Design the crank that makes two discs orbit in a reducer. Heights are from its lower end.

- Tapered bearing cones of 14 mm bore sit at 0 to 12 and 34 to 46. A 1 mm washer, bore 15.2, lies on the inner side of each.
- Needle cages 23 x 32 x 10, without inner rings, are centred at 18 and 28. Their discs orbit by 1 mm, half a turn apart.
- A hardened gear sits at 53.5 to 59.5, between 14 x 1 circlips. Its hub has 26 spline teeth, module 0.5, 25 degrees, cut for a shaft with a profile shift of -0.1. It must have no play and stand in a set phase to the throws.
- A large wheel turns above height 68.
- At an emergency stop the gear brings 17 N m and each cage 15 kN.
- Two per reducer, 6,000 a year.

Needles run directly on the throws, so those must be as hard as a bearing ring, while the spline should stay soft enough for the gear's hard hub to size it. Case-hardening steel 16MnCr5 allows both: the shaft is carburised only up to the neck.

It is turned from bar, on its own axis and on each eccentric's. The two eccentrics are 22.998 mm across and offset 1 mm each way. Each is 9.25 mm wide for 8 mm needles, with a 1.5 mm groove between them.

The spline measures 13.9 mm over its tips, so the 14 mm cone slides past it. Below it a 10.6 mm neck lets the hob run out; torsion there is 16 x 17,000 / (π x 10.6³) = 73 MPa. Shoulder fillets are 0.5 mm, which the washers' bores clear.

A 2 mm timing hole in the top end is the datum for throws and spline. Centre holes in both ends serve the grinding.

The part in CadQuery (millimetres):

```python
"""Crankshaft. Z = 0 lies 43 mm above its lower end."""

from math import acos, cos, degrees, hypot, pi, radians, sin, tan
import cadquery as cq

SEAT_FIT = 0.012
EDGE, FINE_EDGE = 0.5, 0.3  # edge breaks and lead-ins, and those of teeth and small parts
CLIP_PLAY = 0.1  # a circlip's groove is this much wider than the clip
BAND_TOP = -10
BAND_W = 20
BAND_FOOT = BAND_TOP - BAND_W
THROW = 1
PLANET_Z, PLANET_W = 10.5, 6
TIMING_D = 2
TIMING_DEPTH = 2.5
CRANK_MARK_R = 3.8
JOURNAL_D = 14
TAPER_W = 12
ECCENTRIC_D = 23
NEEDLE_PLAY = 0.002
CORE_D, WAIST_D, WAIST_W = 20.2, 19, 1.5  # what the two eccentrics share, and the groove between them
CRANK_FILLET = 0.5  # at every shoulder; the washers centre on its toe
CENTRE_DRILL, CENTRE_MOUTH, CENTRE_DEPTH = 1.6, 3.35, 3.5  # a centre hole in each end, DIN 332 A
WASHER_T = 1
CRANK_FOOT = BAND_FOOT - WASHER_T - TAPER_W
JOURNAL_TOP = BAND_TOP + WASHER_T + TAPER_W
JOURNAL_END = JOURNAL_TOP - EDGE
CRANK_NECK_D, SPLINE_FOOT, CRANK_TOP = 10.6, PLANET_Z - 2, PLANET_Z + PLANET_W + 2.5
SPLINE_MODULE, SPLINE_TEETH, SPLINE_ANGLE, SPLINE_SHIFT = 0.5, 26, 25, -0.1
SPLINE_TIP_D = SPLINE_MODULE * (SPLINE_TEETH + 2 + 2 * SPLINE_SHIFT)
SPLINE_ROOT_D = SPLINE_TIP_D - 4.5 * SPLINE_MODULE
SHAFT_CLIP_T, SHAFT_GROOVE_D = 1, 13.4  # DIN 471, 14 x 1


def polar(r, angle):
    return cq.Vector(r * cos(radians(angle)), r * sin(radians(angle)), 0)


def section(corners):
    """Half a section for revolving about Z. A corner is (diameter, height) or (diameter, height, chamfer)."""
    return cq.Workplane("XZ").polyline([(d / 2, z) for d, z in chamfered(corners)]).close()


def chamfered(corners):
    """The corners as (diameter, height), each chamfer as its two ends."""
    points = []
    for k, (d, z, *edge) in enumerate(corners):
        if not edge:
            points.append((d, z))
            continue
        for other in (corners[k - 1], corners[(k + 1) % len(corners)]):
            share = edge[0] / hypot((other[0] - d) / 2, other[1] - z)
            points.append((d + (other[0] - d) * share, z + (other[1] - z) * share))
    return points


def corner_edges(part, d, heights):
    """The round edges of a turned part at that diameter and those heights."""
    return part.edges("%CIRCLE").filter(
        lambda e: abs(e.radius() - d / 2) < 1e-3 and any(abs(e.Center().z - z) < 1e-3 for z in heights))


def half_tooth(r, module, teeth, angle, shift, thinning):
    """Half the angle that an involute tooth spans at radius r."""
    alpha, pitch_r = radians(angle), module * teeth / 2
    at_r = acos(min(1, pitch_r * cos(alpha) / r))
    thickness = module * (pi / 2 + 2 * shift * tan(alpha)) - thinning
    return degrees(thickness / (2 * pitch_r) + tan(alpha) - alpha - tan(at_r) + at_r)


def patterned(edges, count):
    """The edges inside one pitch of an outline, repeated round Z."""
    return cq.Wire.assembleEdges([
        edge.rotate(cq.Vector(0, 0, 0), cq.Vector(0, 0, 1), k * 360 / count) for k in range(count) for edge in edges])


def toothed(module, teeth, root_d, tip_d, angle, shift, thinning, foot):
    """Outline of involute teeth, one of them on +X. foot: the height of the fillet at the root."""
    radii = [root_d / 2 + foot + (tip_d / 2 - root_d / 2 - foot) * k / 2 for k in range(3)]
    flank = [(r, half_tooth(r, module, teeth, angle, shift, thinning)) for r in radii]
    toe = flank[0][1] + degrees(0.85 * foot / (root_d / 2))
    sides = []
    for side in (-1, 1):
        edge = cq.Edge.makeThreePointArc(*[polar(r, side * half) for r, half in flank])
        fillet = cq.Edge.makeTangentArc(edge.startPoint(), edge.tangentAt(0) * -1, polar(root_d / 2, side * toe))
        sides.append((edge, fillet))
    (low_flank, low_fillet), (high_flank, high_fillet) = sides
    tip = cq.Edge.makeThreePointArc(*[polar(tip_d / 2, side * flank[-1][1]) for side in (-1, 0, 1)])
    root = cq.Edge.makeThreePointArc(
        *[polar(root_d / 2, 180 / teeth + side * (180 / teeth - toe)) for side in (-1, 0, 1)])
    return patterned([low_fillet, low_flank, tip, high_flank, high_fillet, root], teeth)


def tooth_gaps(outline, outside_d, length):
    """What the cutter takes out of a blank."""
    outside = cq.Wire.makeCircle(outside_d / 2 + 1, cq.Vector(0, 0, 0), cq.Vector(0, 0, 1))
    return cq.Workplane(obj=cq.Solid.extrudeLinear(outside, [outline], cq.Vector(0, 0, length)))


JOURNAL, RACE_D = JOURNAL_D + SEAT_FIT, ECCENTRIC_D - NEEDLE_PLAY
SHAFT_GROOVE_W = SHAFT_CLIP_T + CLIP_PLAY
SHAFT_GROOVE_Z = (PLANET_Z - SHAFT_GROOVE_W, PLANET_Z + PLANET_W)
ECCENTRIC_W = (BAND_W - WAIST_W) / 2
WAIST = (BAND_FOOT + ECCENTRIC_W, BAND_TOP - ECCENTRIC_W)
CRANK_SECTION = [
    (0, CRANK_FOOT), (JOURNAL, CRANK_FOOT, EDGE), (JOURNAL, BAND_FOOT), (CORE_D, BAND_FOOT),
    (CORE_D, WAIST[0]), (WAIST_D, WAIST[0]), (WAIST_D, WAIST[1]), (CORE_D, WAIST[1]), (CORE_D, BAND_TOP), (JOURNAL, BAND_TOP),
    (JOURNAL, JOURNAL_END, EDGE), (CRANK_NECK_D, JOURNAL_END), (CRANK_NECK_D, SPLINE_FOOT), (SPLINE_TIP_D, SPLINE_FOOT),
    *[corner for z in SHAFT_GROOVE_Z for corner in (
        (SPLINE_TIP_D, z), (SHAFT_GROOVE_D, z), (SHAFT_GROOVE_D, z + SHAFT_GROOVE_W), (SPLINE_TIP_D, z + SHAFT_GROOVE_W))],
    (SPLINE_TIP_D, CRANK_TOP, FINE_EDGE), (0, CRANK_TOP)]
ECCENTRICS = ((THROW, WAIST[1]), (-THROW, BAND_FOOT))  # offset along Y, lower face

spline = toothed(SPLINE_MODULE, SPLINE_TEETH, SPLINE_ROOT_D, SPLINE_TIP_D + 0.1, SPLINE_ANGLE, SPLINE_SHIFT, 0, 0.3 * SPLINE_MODULE)
gaps = tooth_gaps(spline, SPLINE_TIP_D, CRANK_TOP - SPLINE_FOOT)

crank = section(CRANK_SECTION).revolve(360, (0, 0, 0), (0, 1, 0))
for d, heights in ((JOURNAL, (BAND_FOOT, BAND_TOP)), (WAIST_D, WAIST), (CRANK_NECK_D, (JOURNAL_END, SPLINE_FOOT))):
    crank = corner_edges(crank, d, heights).fillet(CRANK_FILLET)
for (offset, foot), outer_face in zip(ECCENTRICS, (">Z", "<Z")):
    eccentric = (
        cq.Workplane("XY", origin=(0, offset, foot))
        .circle(RACE_D / 2)
        .extrude(ECCENTRIC_W)
        .faces(outer_face)
        .edges()
        .chamfer(FINE_EDGE)
    )
    crank = crank.union(eccentric)
crank = crank.cut(gaps.translate((0, 0, SPLINE_FOOT)))
crank = (
    crank.faces(">Z").workplane(origin=(0, 0, CRANK_TOP))
    .pushPoints([(-CRANK_MARK_R, 0)])
    .hole(TIMING_D, TIMING_DEPTH)
)
for end, z in ((">Z", CRANK_TOP), ("<Z", CRANK_FOOT)):
    crank = (
        crank.faces(end).workplane(origin=(0, 0, z))
        .cskHole(CENTRE_DRILL, CENTRE_MOUTH, 60, CENTRE_DEPTH)
    )

result = crank
```
